This link of a palletising robot joins the shoulder to the elbow, 1,035 mm apart. Datum: the shoulder axis and the plane of both reducers' output faces, which lie on the same side. Angles are from the line to the elbow, anticlockwise as seen from the reducers' side.

- Shoulder output: 222 mm across; 15 M10 on a 192 mm circle and 6 M16 on 152, in three groups.
- Elbow output: 160 mm across; 12 M8 on 124 and 3 M12 on 86, in three groups; two 12 mm pin holes on 124.
- On both outputs the groups centre on 30, 150 and 270 degrees; the elbow's pin holes stand at 90 and 210.
- In each group at the shoulder, one M10 stands in the middle and the others 19.5 and 31 degrees to either side, the M16 11 to either side; at the elbow, the M8 stand 7.5 and 23 degrees to either side, the M12 in the middle.
- Grease ports to reach from outside: shoulder, on an 86 mm circle at 240 and 300 degrees; elbow, on 60 at 228 and 315.
- Screwed on: an M12 screw in the shoulder end's rim, at 188 degrees and 46 mm past the plane, for the shoulder's switch; the conduit's bracket, by two M8, 494 and 526 mm toward the elbow and 65 off the line, on the 270-degree side; the elbow stop's two pads, by an M6 each, on radius 137 at 184 and 214 degrees.
- A zero mark in the elbow end's rim, at 280 degrees and 46 mm past the plane.
- Peak torque: 7,000 N m at the shoulder, 2,800 at the elbow.
- Moving stops: shoulder, radius 153 to 175, faces at 246 and 286 degrees, reaching 137 mm past the plane; elbow, radius 123 to 151, at 189 and 209 degrees, reaching 92.
- Room past the plane, stops aside: 67 mm within 148 of the shoulder axis, where the reducer's flange stands, and 81 from there out to 185; 65 within 153 of the elbow axis. The reducers' cases, 255 mm across at the shoulder and 198 at the elbow, leave only 10.
- Light, for a dusty hall; 20 a year.

The torque bends this link in the plane of its swing, so I make it a flat hollow box with its depth that way: 250 mm deep, 106 thick, walls 14. At 7,000 N m the stress is about 14 MPa. Its inner face lies 62 mm past the datum plane, 5 short of the shoulder reducer's flange and 3 short of the limit at the elbow. Round both reducers' cases it is sunk to 6 mm past the plane, 4 clear of them.

Twenty a year suit sand casting in A356, hardened to T6, and both stop dogs are cast on. One core forms the cavity. It is held through two oval windows, 170 × 110 mm, in the inner face. They lie on the neutral axis, where the missing wall costs little.

The shoulder end swells to a radius of 180 mm, to pass round the reducer's case and to carry the stop dog, which reaches out to 175. Both seats are milled into solid hubs, with 44 mm of metal under the reducers and the screw heads sunk from outside. At the elbow the screws' friction is estimated at 2,470 N m, below the 2,800 peak, so two 12 mm spring pins share the load.

The model, in CadQuery:

```python
"""Upper arm. X runs from the shoulder axis to the elbow; z = 0 is the outer face, and the brief's datum plane lies at z = 44."""

import math
import cadquery as cq

TARGET_ANGLE, TARGET_Z = 188, 90  # the screw that the shoulder's switch sees in the parked pose
SHOULDER_DOG = ((153, 175), (246, 286), 75)
ELBOW_DOG = ((123, 151), (189, 209), 30)
ELBOW_PAD = ((122, 152), 22, 27)
PAD_SCREW = 5
MARK, ELBOW_MARK = (4, 8), 280  # pairs of holes that a gauge lines up to zero a joint
DRAFT = 1
EDGE, CAST_EDGE = 0.4, 2  # the break on open cut edges of pieces too large to tumble, and the round on cast rims
ARM_L = 1035
ARM_W = 250
ARM_T = 106
HUB_R = 180
ARM_BLEND = 280
ARM_EDGE = 38
ARM_BACK_EDGE = 8
ARM_WALL, ARM_PARTING, ARM_FLOOR, ARM_SEAT, ARM_RECESS, DOG_BOSS = 14, 45, 50, 44, (272, 206), (90, 22)
ARM_WINDOWS, ARM_WINDOW, ARM_COVER = (340, 720), (170, 110), (214, 154, 3)
STAY_AT = (510, -95)
CLUSTERS = (30, 150, 270)
SHOULDER_BOLTS = ((10, 192, (-31, -19.5, 0, 19.5, 31)), (16, 152, (-11, 11)))  # thread, circle, degrees from the cluster's middle
ELBOW_BOLTS = ((8, 124, (-23, -7.5, 7.5, 23)), (12, 86, (0,)))
SHOULDER_PLUGS, ELBOW_PLUGS = (86, (240, 300)), (60, (228, 315))
ELBOW_PIN, ELBOW_PIN_ANGLES = (12, 32), (90, 210)  # spring pins between the clusters
SHOULDER_GEAR, ELBOW_GEAR = 222, 160  # output diameters of the reducers
WIDE_FIT = 0.15
COARSE = {3: 0.5, 4: 0.7, 5: 0.8, 6: 1, 8: 1.25, 10: 1.5, 12: 1.75, 16: 2, 20: 2.5}
CLEARANCE = {3: 3.4, 4: 4.5, 5: 5.5, 6: 6.6, 8: 9, 10: 11, 12: 13.5, 16: 17.5}
COUNTERBORE = {4: 8, 5: 9.5, 6: 11, 8: 14, 10: 17.5, 12: 19, 16: 26}
TAPER_PLUGS = {10: (1, 8), 16: (1.5, 10)}  # DIN 906: pitch and length
PZ = (0, 0, 1)
NZ = (0, 0, -1)
SLOPE = math.tan(math.radians(DRAFT))


def polar(r, angle, centre=(0, 0)):
    return centre[0] + r * math.cos(math.radians(angle)), centre[1] + r * math.sin(math.radians(angle))


def corners(a, b, centre=(0, 0)):
    return [(centre[0] + i * a / 2, centre[1] + j * b / 2) for i, j in ((1, 1), (-1, 1), (-1, -1), (1, -1))]


def on_z(z, points):
    return [(a, b, z) for a, b in points]


def spin(profile):
    """Revolves an outline of (radius, height) about the Z axis."""
    return cq.Workplane("XZ").polyline(profile).close().revolve(360, (0, 0), (0, 1))


def blind(d, depth, m=0, thread=0):
    """The outline of a blind hole, which ends in the drill's point."""
    top = [(m / 2, 0.5), (m / 2, -thread), (d / 2, -thread)] if m else [(d / 2, 0.5)]
    return [(0, 0.5), *top, (d / 2, -depth), (0, -depth - 0.3 * d)]


def drill(profile, way, spots):
    """Tools for like holes: their outline, the way out of their mouths, and the mouths."""
    tool = spin(profile).val()
    return cq.Compound.makeCompound([tool.moved(cq.Location(cq.Plane(p, normal=way))) for p in spots])


def lug(radii, angles, root, face, tip):
    """A cast sector, with draft on its four sides from root to tip; its ends lie at their angles where it leaves the face."""
    (a, b), lean = radii, abs(tip - root) * SLOPE
    solid = spin([(a, root), (b, root), (b - lean, tip), (a + lean, tip)])
    for angle, side in zip(angles, (1, -1)):
        plane = cq.Plane((0, 0, face), (*polar(1, angle), 0), (*polar(side, angle + 90), -SLOPE))
        solid = solid.intersect(cq.Workplane(plane).rect(4 * b, 4 * b).extrude(2 * b))
    return solid


def cluster(pcd, angles, centre=(0, 0)):
    return [polar(pcd / 2, c + a, centre) for c in CLUSTERS for a in angles]


def oval_screws(x):
    a, b = (ARM_WINDOW[0] - ARM_WINDOW[1]) / 2, (ARM_WINDOW[1] + ARM_COVER[1]) / 4
    return [(x + a + b, 0), (x - a - b, 0), *corners(2 * a + 20, 2 * b - 2, (x, 0))]


PLUGS = [polar(pcd / 2, a, (x, 0)) for x, (pcd, angles) in ((0, SHOULDER_PLUGS), (ARM_L, ELBOW_PLUGS)) for a in angles]
ELBOW_PINS = [polar(ELBOW_BOLTS[0][1] / 2, a, (ARM_L, 0)) for a in ELBOW_PIN_ANGLES]
STAY_SCREWS = [(STAY_AT[0] + y, STAY_AT[1] + 30) for y in (-16, 16)]
PAD_SCREWS = [polar(sum(ELBOW_PAD[0]) / 2, a + side * PAD_SCREW, (ARM_L, 0)) for a, side in zip(ELBOW_DOG[1], (-1, 1))]


def arm_outline():
    """The hub and the arm, with blends of ARM_BLEND between them."""
    w = ARM_W / 2
    x = math.sqrt((HUB_R + ARM_BLEND) ** 2 - (w + ARM_BLEND) ** 2)
    k = HUB_R / (HUB_R + ARM_BLEND)
    hub_x, hub_y = k * x, k * (w + ARM_BLEND)
    return (
        cq.Workplane("XY", origin=(0, 0, ARM_PARTING))
        .moveTo(x, -w)
        .lineTo(ARM_L, -w)
        .threePointArc((ARM_L + w, 0), (ARM_L, w))
        .lineTo(x, w)
        .tangentArcPoint((hub_x, hub_y), relative=False)
        .threePointArc((-HUB_R, 0), (hub_x, -hub_y))
        .tangentArcPoint((x, -w), relative=False)
        .close()
    )


def arm_skin():
    skin = arm_outline().extrude(ARM_T - ARM_PARTING, taper=DRAFT)
    skin = skin.union(arm_outline().extrude(-ARM_PARTING, taper=DRAFT))
    skin = skin.faces("<Z").edges().fillet(ARM_EDGE)
    skin = skin.faces(">Z").edges().fillet(ARM_BACK_EDGE)
    for x, d in zip((0, ARM_L), ARM_RECESS):
        recess = spin([(0, ARM_FLOOR), (d / 2 - 4, ARM_FLOOR), (d / 2, ARM_FLOOR + 4), (d / 2 + 1.5, ARM_T), (0, ARM_T)])
        skin = skin.cut(recess.translate((x, 0, 0)))
    rims = [edge for rim in skin.faces(">Z").val().innerWires() for edge in rim.Edges()]
    skin = skin.newObject(rims).fillet(CAST_EDGE)
    for x, (radii, angles, high) in ((0, SHOULDER_DOG), (ARM_L, ELBOW_DOG)):
        skin = skin.union(lug(radii, angles, ARM_T - ARM_BACK_EDGE, ARM_T, ARM_T + high).translate((x, 0, 0)))
    return skin


def arm_prints():
    return (
        cq.Workplane("XY", origin=(0, 0, ARM_T - ARM_WALL))
        .pushPoints([(x, 0) for x in ARM_WINDOWS])
        .slot2D(*ARM_WINDOW)
        .extrude(ARM_WALL + 40, taper=DRAFT)
    )


def arm_core():
    boss = polar(sum(ELBOW_DOG[0]) / 2, sum(ELBOW_DOG[1]) / 2, (ARM_L, 0))
    return (
        cq.Workplane("YZ", origin=(0, 0, ARM_T / 2))
        .rect(ARM_W - 2 * ARM_WALL, ARM_T - 2 * ARM_WALL)
        .extrude(ARM_L)
        .edges("|X")
        .fillet(ARM_EDGE - ARM_WALL)
        .cut(cq.Workplane("XY").circle(HUB_R - ARM_WALL).extrude(ARM_T))
        .cut(cq.Workplane("XY", origin=(ARM_L, 0, 0)).circle(ARM_RECESS[1] / 2 + ARM_WALL).extrude(ARM_T))
        .cut(cq.Workplane("XY", origin=(*boss, ARM_T - DOG_BOSS[1])).circle(DOG_BOSS[0] / 2).extrude(DOG_BOSS[1]))
        .union(arm_prints())
    )


arm = arm_skin().cut(arm_core())

# seats of the reducers, with a lead-in
for x, output in ((0, SHOULDER_GEAR), (ARM_L, ELBOW_GEAR)):
    r = (output + WIDE_FIT) / 2
    seat = spin([(0, ARM_FLOOR), (r + 0.5, ARM_FLOOR), (r, ARM_FLOOR - 0.5), (r, ARM_SEAT), (0, ARM_SEAT)])
    arm = arm.cut(seat.translate((x, 0, 0)))

# counterbored screws of the reducers, from the outer face
for x, bolts in ((0, SHOULDER_BOLTS), (ARM_L, ELBOW_BOLTS)):
    for m, pcd, angles in bolts:
        head, r, sunk = COUNTERBORE[m] / 2, CLEARANCE[m] / 2, m + 4
        profile = [(0, 0.5), (head + EDGE, 0.5), (head + EDGE, 0), (head, -EDGE), (head, -sunk), (r, -sunk), (r, -ARM_FLOOR), (0, -ARM_FLOOR)]
        arm = arm.cut(drill(profile, NZ, on_z(0, cluster(pcd, angles, (x, 0)))))

# the seat of a taper plug: its fine thread ends two turns under the plug, and only the drill goes on
pitch, length = TAPER_PLUGS[16]
arm = arm.cut(drill(blind(16 - pitch, 20, 16, length + 2 * pitch), NZ, on_z(0, PLUGS)))

# spring pins, zero mark and the switch's target
arm = arm.cut(drill(blind(ELBOW_PIN[0], ELBOW_PIN[1] / 2 + 1), PZ, on_z(ARM_SEAT, ELBOW_PINS)))
rim_lean = (TARGET_Z - ARM_PARTING) * SLOPE
mark_at = (*polar(ARM_W / 2 - rim_lean, ELBOW_MARK, (ARM_L, 0)), TARGET_Z)
arm = arm.cut(drill(blind(*MARK), (*polar(1, ELBOW_MARK), 0), [mark_at]))
target_at = (*polar(HUB_R - rim_lean, TARGET_ANGLE), TARGET_Z)
target = blind(12 - COARSE[12], 24 + 3 * COARSE[12], 12, 24)
arm = arm.cut(drill(target, (*polar(1, TARGET_ANGLE), SLOPE), [target_at]))

# threads through the back wall: covers, stay and pads
back = cq.Workplane("XY", origin=(0, 0, ARM_T))
arm = arm.copyWorkplane(back).pushPoints([p for x in ARM_WINDOWS for p in oval_screws(x)]).hole(5, ARM_WALL)
arm = arm.copyWorkplane(back).pushPoints(STAY_SCREWS).hole(8, ARM_WALL)
arm = arm.copyWorkplane(back).pushPoints(PAD_SCREWS).hole(6, DOG_BOSS[1])

# grease holes, and pockets that take the heads of the screws that hold the casting on the router
arm = arm.copyWorkplane(cq.Workplane("XY", origin=(0, 0, ARM_SEAT))).pushPoints(PLUGS).hole(6.6, ARM_SEAT)
arm = arm.cut(drill(blind(15, 11), PZ, on_z(ARM_FLOOR, PLUGS)))

result = arm
```
